- Links a servo's arm to the horn of an aileron, in the open air under a drone's wing.
- Arm and horn are both 2 mm thick and lie in one plane. Their holes are 105.7 mm apart, 2.1 mm wide in the arm and 2.2 mm in the horn.
- Both swing ±20° together, at a radius of 20 mm.
- A push-on clip, 1.3 mm thick, keeps each end in its hole from the far side.
- The servo gives 0.4 N·m when it stalls, and flight needs about 0.15. The rod must push as well as pull.
- Dew, dust and grass; no upkeep.
- 600 a year.

A stalled servo puts 0.4/0.020 = 20 N on the rod. A 2 mm wire of stainless steel 304 fills the holes with 0.1 to 0.2 mm of play and does not rust. Over 105.7 mm it buckles at about 134 N, more than six times the load.

Both ends are bent to the same side, so one wire makes the whole link, without threads or clevises. The wire runs 4.2 mm beside the plane of the arms. That offset bends it with 20 x 4.2 = 84 N·mm, or 107 MPa, which it bears.

The bends have a centreline radius of 3 mm. They end 0.2 mm before the arms' faces, so that only straight wire turns in the holes. Each leg then has 6 mm of straight: enough for arm and clip, with 2.3 mm beyond the clip for pushing it on.

The length is fixed by the bends. Trim is set in the autopilot.

The part in CadQuery (millimetres):

```python
"""Aileron pushrod."""

import math
import cadquery as cq

LOOM_Y = 130
AILERON_Y = 241
HORN_T = 2
ROD_D, ROD_BEND, ROD_LEG, ROD_PLAY = 2, 3, 6, 0.2
MINI_AXIS = 5.5
AILERON_SERVO = (AILERON_Y - LOOM_Y - MINI_AXIS, 7)  # ahead of and below the hinge

ROD_X = HORN_T / 2 + ROD_PLAY + ROD_BEND
ROD_END = ROD_X - ROD_BEND - ROD_LEG
length = math.hypot(*AILERON_SERVO)

path = (
    cq.Workplane("XY")
    .moveTo(ROD_END, 0)
    .lineTo(ROD_X - ROD_BEND, 0)
    .tangentArcPoint((ROD_X, ROD_BEND), relative=False)
    .lineTo(ROD_X, length - ROD_BEND)
    .tangentArcPoint((ROD_X - ROD_BEND, length), relative=False)
    .lineTo(ROD_END, length)
    .wire()
)

rod = cq.Workplane("YZ", origin=(ROD_END, 0, 0)).circle(ROD_D / 2).sweep(path)

result = rod
```
